- Takes the drive from a small DC motor into a servo's gear train.
- Datum: the motor's front face, z = 0.
- Shaft: 1.0 mm, knurled, ends at z = 4.7. A boss of 4 mm round it stands 0.7 mm high. The shaft can be supported from behind during assembly.
- Mating wheel: axis 8.0 mm away, 31 teeth, module 0.4, pressure angle 25°, profile shift −0.3, from z = 3.8 to 4.7.
- On the same axis a second wheel, 5.88 mm in tip radius, fills z = 0.9 to 2.3.
- Roof of the case: z = 5.3.
- Duty: 18,200 rpm, 3 mN m when stalled, greased.
- 10,000 a year.

The centre distance leaves 2 × 8.0 / 0.4 − 31 = 9 teeth. At 25° a rack undercuts pinions of fewer than about 11 teeth, and 9 need a shift of 0.2. I use +0.3, which also matches the wheel's −0.3.

The tips then reach 2.28 mm, but the second wheel comes within 2.12 mm of the shaft. So the teeth start at z = 2.8, above that wheel, and below them runs a hub of 2.6 mm diameter. The hub is thinner than the 2.84 mm tooth root, so the hob can run out over it.

Brass C360 turns and hobs cleanly at this size and gives a firm press fit. The bore is 0.95 mm on the 1.0 mm shaft, with 0.94 mm of brass left under the tooth roots. The blank is turned, drilled and parted from rod, then hobbed. The top ends level with the shaft, so a flat ram stops by itself when it meets the shaft's end.

The part in FreeCAD (millimetres):

```python
"""Motor pinion; the motor's front face is at z = 5.7 here. Pressed onto the bare motor, whose shaft stands on an anvil in the rear boss, until the flat ram meets the shaft's end."""

import math
import FreeCAD as App
import Part
from FreeCAD import Vector

LEAD_IN = 0.3
STAGES = [(0.4, 9, 31), (0.4, 10, 29), (0.4, 11, 28), (0.4, 9, 30), (0.5, 9, 31)]  # module, pinion, wheel, from the motor on
PRESSURE_ANGLE, SHIFT, PINION_ADDENDUM, ROOT_ROUND, BACKLASH = 25, 0.3, 0.9, 0.3, 0.05
PINION_Z, PINION_HUB_D, PINION_BORE = (6.9, 8.5, 10.4), 2.6, 0.95  # foot of hub, foot of teeth, top


def polar(r, degrees, z):
    return Vector(r * math.cos(math.radians(degrees)), r * math.sin(math.radians(degrees)), z)


def teeth(module, count, shift, addendum, angle, root_round, z0, z1):
    """Involute spur teeth from z0 to z1; the first is centred on +x. Shift, addendum and the depth of a fully rounded root are in modules."""
    pressure, pitch = math.radians(angle), module * count / 2
    base, root, tip = pitch * math.cos(pressure), pitch + module * (shift - 1.25), pitch + module * (shift + addendum)
    thick = module * (math.pi / 2 + 2 * shift * math.tan(pressure)) - BACKLASH / 2

    def half(r):
        a = math.acos(min(base / r, 1))
        return math.degrees(thick / (2 * pitch) + math.tan(pressure) - pressure - math.tan(a) + a)

    foot = max(base, root + root_round * module)
    middle = (foot + tip) / 2
    edges = []
    for k in range(count):
        at, gap = 360 * k / count, 360 * (k + 0.5) / count
        rise = [polar(r, at - half(r), z0) for r in (foot, middle, tip)]
        fall = [polar(r, at + half(r), z0) for r in (tip, middle, foot)]
        next_foot = polar(foot, 2 * gap - at - half(foot), z0)
        edges.append(Part.Arc(*rise).toShape())
        edges.append(Part.LineSegment(rise[-1], fall[0]).toShape())
        edges.append(Part.Arc(*fall).toShape())
        edges.append(Part.Arc(fall[-1], polar(root, gap, z0), next_foot).toShape())
    return Part.Face(Part.Wire(edges)).extrude(Vector(0, 0, z1 - z0))


foot, step, top = PINION_Z
module, count = STAGES[0][:2]
pinion = teeth(module, count, SHIFT, PINION_ADDENDUM, PRESSURE_ANGLE, ROOT_ROUND, step, top)
hub = Part.makeCylinder(PINION_HUB_D / 2, step - foot, Vector(0, 0, foot))
bore = Part.makeCylinder(PINION_BORE / 2, top - foot, Vector(0, 0, foot))
lead_in = Part.makeCone(PINION_BORE / 2 + LEAD_IN, PINION_BORE / 2 - 0.1, LEAD_IN + 0.1, Vector(0, 0, foot))

result = pinion.fuse(hub).removeSplitter().cut(bore).cut(lead_in)
Part.show(result)
```
